Closing the top of an air cylinder is this part's job, along with ending the piston's stroke. The cylinder is bored in an aluminium frame: from the frame's top face, it is 52 mm wide for 17 mm and 50 mm below that. A flange is bolted flat onto the same face and has a recess above the cylinder, 54.5 mm in diameter and 4 mm deep.

Air enters through a 4.2 mm cross hole centred 13 mm below the face. The piston's top must stop 17 mm below the face, on a glued rubber ring 2 mm thick, 36 mm outside and 22 inside. Pressure is 0.49 MPa, with bakes at 150 °C. The frame must seat on the flange without the cap holding them apart. We build 800 cylinders a year.

The flange is already there, so it can hold the cap, and no thread or screws are needed. Air pushes the cap up into the recess with 0.49 x 2,124 = 1,040 N.

A collar of 54 mm sits in the recess. It is 3.8 mm thick in a depth of 4, so 0.2 mm stays free under it and the frame always seats on the flange first.

Below it a 51.92 mm spigot reaches 10 mm into the bore and ends just above the air hole. Its groove, 47 mm in diameter and 4 mm wide, takes a 3 mm O-ring squeezed by 17%.

A 36 mm boss goes on to 15 mm below the face and carries the rubber ring, which puts the stop at 17. Air from the cross hole spreads around this boss.

Turned from 6061, the cap expands with its frame, so the fit stays the same in the bake.

The part in OpenSCAD (millimetres):

```openscad
// Head cap.

$fn = 96;

BOX_H = 305;
LIFT = 65;
CAM_TRAVEL = 20;
STROKE = LIFT + CAM_TRAVEL;
FLOOR_Z = 174;
MOUTH_D = 52;
GLAND_FLANGE = 3;
BUMPER_OD = 36;
BUMPER_T = 2;
PISTON_H = 24;
PISTON_Z = FLOOR_Z + GLAND_FLANGE + BUMPER_T;
CAP_SEAL = [47, 3];
CAP_GROOVE = [CAP_SEAL[0], 4];
CAP_COLLAR_D = 54;
CAP_COLLAR = 4;
CAP_SPIGOT = 10;
CAP_SEAL_Z = -6;
CAP_PLAY = 0.08;
CAP_FLOAT = 0.2;  // under the collar: the frame seats on the flange alone, and air holds the cap up
CAP_L = BOX_H - (PISTON_Z + PISTON_H + BUMPER_T + STROKE);
CHAMFER = 0.5;

module groove(surface, size, z) {
    root = size[0];
    width = size[1];
    translate([root / 2, z - width / 2])
        square([(surface - root) / 2, width]);
}

module cap_profile() {
    collar_r = CAP_COLLAR_D / 2;
    spigot_r = (MOUTH_D - CAP_PLAY) / 2;
    bumper_r = BUMPER_OD / 2;
    polygon([
        [0, -CAP_L],
        [bumper_r, -CAP_L],
        [bumper_r, -CAP_SPIGOT],
        [spigot_r - CHAMFER, -CAP_SPIGOT],
        [spigot_r, -CAP_SPIGOT + CHAMFER],
        [spigot_r, CAP_FLOAT],
        [collar_r, CAP_FLOAT],
        [collar_r, CAP_COLLAR - CHAMFER],
        [collar_r - CHAMFER, CAP_COLLAR],
        [0, CAP_COLLAR]
    ]);
}

module cap() {
    rotate_extrude()
        difference() {
            cap_profile();
            groove(MOUTH_D, CAP_GROOVE, CAP_SEAL_Z);
        }
}

cap();
```
